The carrying bar at each end of a pool robot is a two-part shell round a steel tube. Design the lower half; 3,000 a year.

z = 0 is the seam, x = 0 the machine's middle, y points outward. The upper half's bar runs from y = 250 to 283. The tube, 20 thick and 610 long, lies at y = 266.5 on the seam. Steel tabs, 4 thick and centred on the seam, enter both corners from x = 300 to 336, with screws at (±323, 208). Deck tongues, 14 wide and as thick, enter at x = ±103, with screws at y = 241. The deck itself reaches x = ±291 beside the corners, and the lugs that carry its tongues end at y = 230.5. The 4.8 thread-forming screws come from above and reach z = -16 at the tabs, -14 at the tongues. The side covers end at y = 196 with their lower edge at z = -49; carry on that line. Moving brushes come up to z = -64. Wet hands lift 250 N at the middle, and it stands in sun and chlorine.

The tube does the bending, so this half only has to give the hand a round shape and pass the load on. It is an ASA moulding with mostly 3 mm walls that pulls straight out of its mould. The floor of each corner, which carries the screw boss, slopes at about 28 degrees. With a hollow 45 deep it would thin to about 1.3 mm beside the end wall, so the hollow is 43 deep there and the floor stays about 3 mm thick.

The bar is 18 deep below the seam. Toward the corners it deepens to 48, to meet the side covers' edge, and still clears the brushes. Thin ribs at 60, 190 and 290 either side of the middle cradle the tube, and a wall beyond each end keeps it from sliding.

The screw bosses stop 2 mm below the seam, and notches in the edge let tabs and tongues in. So the steel is clamped between the two halves, and the lift goes from boss to tab. The pilot holes end 38 below the seam at the corners and 15 at the tongues, so no screw bottoms.

Pool water comes in at the seam and the notches, and without drains about 0.3 litre would stay between the ribs when the robot is lifted out. Seven 6 mm holes through the floor let it out, one for each chamber: at x = 0, ±125 and ±240 under the tube, and at (±308, 205) in the corners.

The part in build123d (millimetres):

```python
"""Bar bottom."""

import math
from functools import cache
from build123d import *

DRAFT, FINE_DRAFT = 1.0, 0.6
SEAM = 0.5
PILOT = {2.9: 2.3, 3.5: 2.8, 4.2: 3.3, 4.8: 3.8}  # holes for thread-forming screws
CLEAR = {2.9: 3.2, 3: 3.4, 3.5: 3.9, 4: 4.5, 4.2: 4.6, 4.8: 5.2, 5: 5.5, 6: 6.6}
PLATE_T = 4
TAB_X = (300, 336)
LUG_X, LUG_W, LUG_END, LUG_SCREW_Y = 103, 24, 230.5, 241
BAR_Y = (250, 283)
BAR_WALL = 3
BAR_ROWS = [((292, 196.5), (348, 196.5), (46, 12, 32), (48, 8, 22)),  # inner and outer foot; height and two radii of top and bottom
            ((292, 244), (332, 266), (23, 8, 14), (22, 7, 12)),
            ((285, 250), (315, 283), (20, 9, 12), (18, 9, 10))]
CORNER_SCREW = (323, 208)
BAR_TUBE, BAR_RIBS = (20, 1.5, 610), (60, 190, 290)  # steel core of each bar


def tan(angle):
    return math.tan(math.radians(angle))


def four(x, y):
    return [(x, y), (-x, y), (-x, -y), (x, -y)]


def outline(corners, plane=Plane.XY):
    """A closed wire through corners (u, v) or (u, v, radius)."""
    points, turns, edges = [Vector(c[0], c[1]) for c in corners], [], []
    for k, (corner, p) in enumerate(zip(corners, points)):
        if len(corner) < 3 or not corner[2]:
            turns.append([p])
            continue
        a, b = (points[k - 1] - p).normalized(), (points[(k + 1) % len(points)] - p).normalized()
        half, r = math.acos(a.dot(b)) / 2, corner[2]
        turns.append([p + a * (r / math.tan(half)), p + (a + b).normalized() * (r / math.sin(half) - r), p + b * (r / math.tan(half))])
    turns = [[plane.from_local_coords(p) for p in turn] for turn in turns]
    for turn, following in zip(turns, turns[1:] + turns[:1]):
        if len(turn) == 3:
            edges.append(Edge.make_three_point_arc(*turn))
        edges.append(Edge.make_line(turn[-1], following[0]))
    return Wire(edges)


def oblong(w, h, r=0, z=0, at=(0, 0)):
    return outline([(at[0] + x, at[1] + y, r) for x, y in four(w / 2, h / 2)], Plane.XY.offset(z))


def ruled(*wires):
    """A solid through wires of like edges, straight from each to the next; flat sides stay planes."""
    faces = [Face(wires[0]), Face(wires[-1])]
    for first, second in zip(wires, wires[1:]):
        for a, b in zip(first.edges(), second.edges()):
            p, q, r, s = a @ 0, a @ 1, b @ 1, b @ 0
            flat = a.geom_type == b.geom_type == GeomType.LINE and abs((q - p).cross(s - p).normalized().dot(r - p)) < 1e-7
            faces.append(Face(Wire.make_polygon([p, q, r, s])) if flat else Face.make_surface_from_curves(a, b))
    return Solid(Shell(faces))


def prism(wire, way):
    return Solid.extrude(Face(wire), way)


def block(w, h, r, z0, z1, at=(0, 0), draft=DRAFT):
    """w x h at z0, narrowing toward z1."""
    less = abs(z1 - z0) * tan(draft)
    if not draft:
        return prism(oblong(w, h, r, z0, at), (0, 0, z1 - z0))
    return ruled(oblong(w, h, r, z0, at), oblong(w - 2 * less, h - 2 * less, r and r - less, z1, at))


def pillar(d, z0, z1, at=(0, 0), draft=FINE_DRAFT):
    """Diameter d at z0, narrowing toward z1."""
    base, h = Plane((*at, z0), x_dir=(1, 0, 0), z_dir=(0, 0, z1 - z0)), abs(z1 - z0)
    return Solid.make_cone(d / 2, d / 2 - h * tan(draft), h, base) if draft else Solid.make_cylinder(d / 2, h, base)


def bore(d, z0, z1, at=(0, 0)):
    return pillar(d, z0, z1, at, 0)


def pilot(screw, z0, z1, at=(0, 0)):
    """A cored hole for a thread-forming screw, from its mouth at z0."""
    return pillar(PILOT[screw] + 0.1, z0, z1, at, 0.52)


def turned(*corners):
    """A solid of revolution about z from corners (r, z) or (r, z, radius)."""
    return Solid.revolve(Face(outline(corners, Plane.XZ)), 360, Axis.Z)


def slab(x, y, z):
    return Solid.make_box(x[1] - x[0], y[1] - y[0], z[1] - z[0], Plane((x[0], y[0], z[0])))


def sideways(shape):
    """A shape drawn in (y, z) and along x, turned into place."""
    return Plane.YZ.location * shape


def hump(a, b, h, ra, rb, z=0, lean=0, below=0):
    """A drafted section with two round shoulders, standing on the line from a to b; it leans back by lean."""
    along = Vector(b[0] - a[0], b[1] - a[1]).normalized()
    up = Vector(0, 0, 1) - Vector(-along.Y, along.X) * tan(lean)
    w, s = math.dist(a, b), tan(1.2)
    return outline([(-below * s, -below), (w + below * s, -below), (w - h * s, h, rb), (h * s, h, ra)], Plane((*a, z), x_dir=along, z_dir=along.cross(up)))


@cache
def bar_body(half, inset):
    """The rear bar's top (half 0) or bottom (half 1) as a solid on z = 0: two corner blocks, the bar and two sockets."""
    shifts = [((1, 1), (-1.03, 1), 5 / 3), ((1, 0.45), (-0.9, -0.65), 1), ((0.45, 1), (-0.45, -1), 1)]  # of feet and height; more height at the end wall keeps the sloping floor thick
    rows = [((a[0] + inset * da[0], a[1] + inset * da[1]), (b[0] + inset * db[0], b[1] + inset * db[1]), sizes[half][0] - inset * dh, *[r - inset for r in sizes[half][1:]]) for (a, b, *sizes), (da, db, dh) in zip(BAR_ROWS, shifts)]
    rows += [((-a[0], a[1]), (-b[0], b[1]), *sizes) for a, b, *sizes in rows[::-1]]
    leans = [-1.5, 0, 0, 0, 0, 1.5]
    with BuildPart() as body:
        add(ruled(*[hump(*row, lean=lean, below=inset / 3) for row, lean in zip(rows, leans)]))
        for x in (-LUG_X, LUG_X):
            ends = [(LUG_END + SEAM + inset, -1.5, 21.5), (BAR_Y[0] + 14, 0, 18.5)]
            add(ruled(*[hump((x - LUG_W / 2 + inset, y), (x + LUG_W / 2 - inset, y), h - 3.5 * half - inset, 8 - inset, 8 - inset, lean=lean, below=inset / 4) for y, lean, h in ends]))
    return body.part


BAR_SCREWS = [(s * x, y, seat) for s in (1, -1) for x, y, seat in ((*CORNER_SCREW, 34), (LUG_X, LUG_SCREW_Y, 18))]
BAR_MIDDLE = sum(BAR_Y) / 2
BAR_DRAIN_D, BAR_DRAINS = 6, [(x, BAR_MIDDLE) for x in (-240, -125, 0, 125, 240)] + [(-308, 205), (308, 205)]  # one for each chamber


def bar_half(half):
    gap, clip = PLATE_T / 2, bar_body(half, BAR_WALL / 2)
    with BuildPart() as bar:
        add(bar_body(half, 0))
        add(bar_body(half, BAR_WALL), mode=Mode.SUBTRACT)
        d, _, length = BAR_TUBE
        tube_room = sideways(bore(d + 0.1, -length / 2, length / 2, (BAR_MIDDLE, 0)))
        for x in (*BAR_RIBS, length / 2 + 1.8):  # saddles for the tube, and a wall at each of its ends
            add([(block(1.8, 40, 0, 0, 25, (s * x, BAR_MIDDLE), -FINE_DRAFT) & clip) - tube_room for s in (1, -1)])
        for x, y, seat in BAR_SCREWS:
            add(pillar(9.6, gap, 55, (x, y), -FINE_DRAFT) & clip)
            if half:
                add(pilot(4.8, gap, 15 if abs(x) == LUG_X else 38, (x, y)), mode=Mode.SUBTRACT)
            else:
                add(turned((0, seat - 5), (4.5, seat - 5), (7.2, seat - 2), (7.4, 55), (0, 55)).moved(Pos(x, y)) & clip)
                if y == CORNER_SCREW[1]:
                    add(block(9, 8, 0, seat - 2, 55, (x, y - 7), -FINE_DRAFT) & clip)
                add([pillar(9.8, seat, 56, (x, y), -DRAFT), pillar(CLEAR[4.8], seat + 1, 0, (x, y), -0.55)], mode=Mode.SUBTRACT)
        for s in (1, -1):  # notches for the side plate's tab and the deck's tongue
            add(slab(sorted((s * (TAB_X[0] - SEAM), s * (TAB_X[1] + SEAM))), (190, 202), (-1, gap)), mode=Mode.SUBTRACT)
            add(slab((s * LUG_X - 7.5, s * LUG_X + 7.5), (225, 235.5), (-1, gap)), mode=Mode.SUBTRACT)
    return bar.part


with BuildPart() as bar:
    add(bar_half(1))
    add([bore(BAR_DRAIN_D, 12, 50, at) for at in BAR_DRAINS], mode=Mode.SUBTRACT)  # through the floor
    mirror(about=Plane.XY, mode=Mode.REPLACE)

result = bar.part
```
